Carved and lacquered, a walking horse needs a right upper foreleg that swings about 50° at the shoulder. Measure down and back from the shoulder axis, and outward from the horse's middle plane. The leg turns on a bush 6.5 across and 11.8 long, whose flange meets it at 16 out. A 3 mm drive pin, 13.9 above the axis and 2 behind it, reaches 22.7 out and pushes with about 14 N if the leg is held. At 67 below, a 3 mm pin with a 4.2 x 0.7 head carries the lower leg, which swings on the outside of the joint; the joint's middle is 22.5 out, with a 0.5 washer in it. The torso's recess leaves 24 behind the axis and 27 above. It is used indoors; 500 a year.

It is a carved, visible limb, so mahogany, with the grain down the leg because the shank is slender. The router carves it from two sides. The inner face is cut flat at 16 out, where the bush's flange sits.

The round shoulder is 48 mm wide and stays inside the recess as it swings. The bush is glued in a 6.6 hole. For the drive pin I mill a slot 3.1 wide and 7.2 deep that points at the axis and gives 1 mm of length. Pin and leg turn about the same axis, so the slot only has to absorb errors in radius. Its mouth has a 0.5 chamfer, since the pin is found by feel.

At the knee the outer half is cut away to 22.2 out, over a radius of 7.7 and a wide fan, so the lower leg can fold. The pin's head sits almost flush in a 4.6 counterbore, with 4.3 of wood left under it.

The part in CadQuery (millimetres):

```python
"""Right upper foreleg."""

import math
import cadquery as cq

LEVER = (14, 172)  # the rocker's lever pin: radius and angle from the leg
UPPER = 67
LEG_OUT = 22.5
THIGH_IN = 16
LEG_BUSH_D = 6.5
LEVER_PIN_D = 3
LEVER_SLOT, LEVER_SLOT_DEPTH, LEVER_PLAY, LEAD_IN = 1, 7.2, 0.1, 0.5
LAP_R = 7.7
LAP_GAP = 0.6
LAP_OPEN = (-112, 112)  # where the upper piece gives way
KNEE_PIN_D = 3
KNEE_SEAT = 4.6
UPPER_ROWS = [
    ((0, 25.3), 19.5),
    ((-10.5, 23.2), (9.5, 22.6), 5.2, 2.2, 0, 19.5), ((-20, 16), (18, 14.8), 8.4, 2.2, 0, 19.5),
    ((-24.8, 6), (22.3, 5), 9.9, 2.3, 0, 19.5), ((-25.6, -4.5), (22.6, -5), 10, 2.3, 0, 19.5),
    ((-23.4, -14.5), (19, -15.5), 9.2, 2.3, 0, 19.7), ((-18.7, -21.5), (13, -22.5), 8, 2.3, 0, 20.2),
    ((-14.2, -28), (8.4, -28.5), 7.1, 2.3, 0, 20.9), ((-11.8, -37), (6.4, -37), 6.5, 2.3, 0, 21.7),
    ((-9, -49), (5.2, -49), 5.5, 2.4, 0, 22.4), ((-7, -59), (5.3, -59), 5, 2.7, 0, 22.5),
    ((-6.6, -67), (6.4, -67), 5.2, 3, 0, 22.5), ((-4.9, -71.9), (4.9, -71.9), 4.3, 2.8, 0, 22.5), ((0, -74.1), 22.5),
]
SMALL_HOLES = (1.6, 2.4, 4.6)
GLUE = 0.1  # play of a glued round seat
FAR = 60  # past every piece's side


def plus(*points):
    return tuple(map(sum, zip(*points)))


def polar(r, angle):
    return r * math.sin(math.radians(angle)), -r * math.cos(math.radians(angle))


def carved(rows, count=36, around=32):
    """A smooth solid, lofted through sections at even steps along the rows."""
    shut = [len(rows[0]) == 2, len(rows[-1]) == 2]
    table = [(*r[0], *r[0], 0, 2.2, 0, r[1]) if len(r) == 2 else (*r[0], *r[1], *r[2:]) for r in rows]
    steps = [max(math.dist(a[:2], b[:2]), math.dist(a[2:4], b[2:4]), abs(a[4] - b[4])) for a, b in zip(table, table[1:])]
    rates = [[(v - u) / h for u, v in zip(a, b)] for a, b, h in zip(table, table[1:], steps)]
    slopes = [rates[0], *([(p * k + q * h) / (h + k) for p, q in zip(a, b)] for a, b, h, k in zip(rates, rates[1:], steps, steps[1:])), rates[-1]]
    for end, closed in zip((0, -1), shut):  # a closed end is round: its edges leave the point in opposite ways
        if closed:
            r = slopes[end]
            dx, dz = 0.55 * (r[0] - r[2]), 0.55 * (r[1] - r[3])
            slopes[end] = [dx, dz, -dx, -dz, 1.15 * r[4], 0, 0, 0]
    first, last = 0.6 * shut[0], sum(steps) - 0.6 * shut[1]
    sections = []
    for i in range(count):
        share = i / (count - 1)
        s, k = first + (last - first) * share, 0
        while k < len(steps) - 1 and s > steps[k]:
            s, k = s - steps[k], k + 1
        t, h = s / steps[k], steps[k]
        row = [(1 + 2 * t) * (1 - t) ** 2 * a + t * (1 - t) ** 2 * h * p + t * t * (3 - 2 * t) * b + t * t * (t - 1) * h * q
               for a, b, p, q in zip(table[k], table[k + 1], slopes[k], slopes[k + 1])]
        sections.append(section(row, around))
    return cq.Workplane(obj=cq.Solid.makeLoft(sections))


def section(row, around):
    xa, za, xb, zb, half, full, taper, out = row
    points = []
    for k in range(around):
        s, c = math.sin(2 * math.pi * k / around), math.cos(2 * math.pi * k / around)
        r = (abs(s) ** full + abs(c) ** full) ** (-1 / full)
        u, v = r * s, r * c
        x, z = (xa + xb + u * (xa - xb)) / 2, (za + zb + u * (za - zb)) / 2
        thick = half * (1 + taper * u)
        points.append(cq.Vector(x, v * thick - out, z))
    return cq.Wire.assembleEdges([cq.Edge.makeSpline(points, periodic=True, parameters=list(range(around + 1)))])


def side(out):
    """The side-view plane that lies so far out on the left."""
    return cq.Workplane("XZ", origin=(0, -out, 0))


def drill(point, d, start, end):
    return side(start).moveTo(*point).circle(d / 2).extrude(end - start)


def lap(at, r, start, end, depth):
    """Room for the other half of a lap joint: its round end, and the fan in which it swings."""
    fan = [at, *[plus(at, polar(2 * r, start + (end - start) * k / 6)) for k in range(7)]]
    plane = side(LEG_OUT - LAP_GAP / 2)
    return plane.moveTo(*at).circle(r).extrude(depth).union(
        side(LEG_OUT - LAP_GAP / 2).polyline(fan).close().extrude(depth)
    )


def upper_leg():
    knee, inner = (0, -UPPER), LEG_OUT - KNEE_SEAT
    leg = carved(UPPER_ROWS, 44, 28).cut(side(0).rect(4 * FAR, 4 * FAR).extrude(THIGH_IN))

    # the slot for the lever pin, which points at the pivot
    width = LEVER_PIN_D + LEVER_PLAY
    leg = leg.cut(
        side(0)
        .center(*polar(*LEVER))
        .slot2D(LEVER_SLOT + width, width, LEVER[1] - 90)
        .extrude(THIGH_IN + LEVER_SLOT_DEPTH)
    )
    rim = leg.faces(">Y").val().innerWires()[0].Edges()
    leg = leg.newObject(rim).chamfer(LEAD_IN)

    return (
        leg.cut(lap(knee, LAP_R, *LAP_OPEN, FAR - LEG_OUT + LAP_GAP / 2))
        .cut(drill(knee, KNEE_PIN_D + GLUE, 0, FAR))
        .cut(drill(knee, SMALL_HOLES[2], 0, inner))
        .cut(drill((0, 0), LEG_BUSH_D + GLUE, 0, FAR))
    )


part = upper_leg()

result = part.mirror("XZ")
```
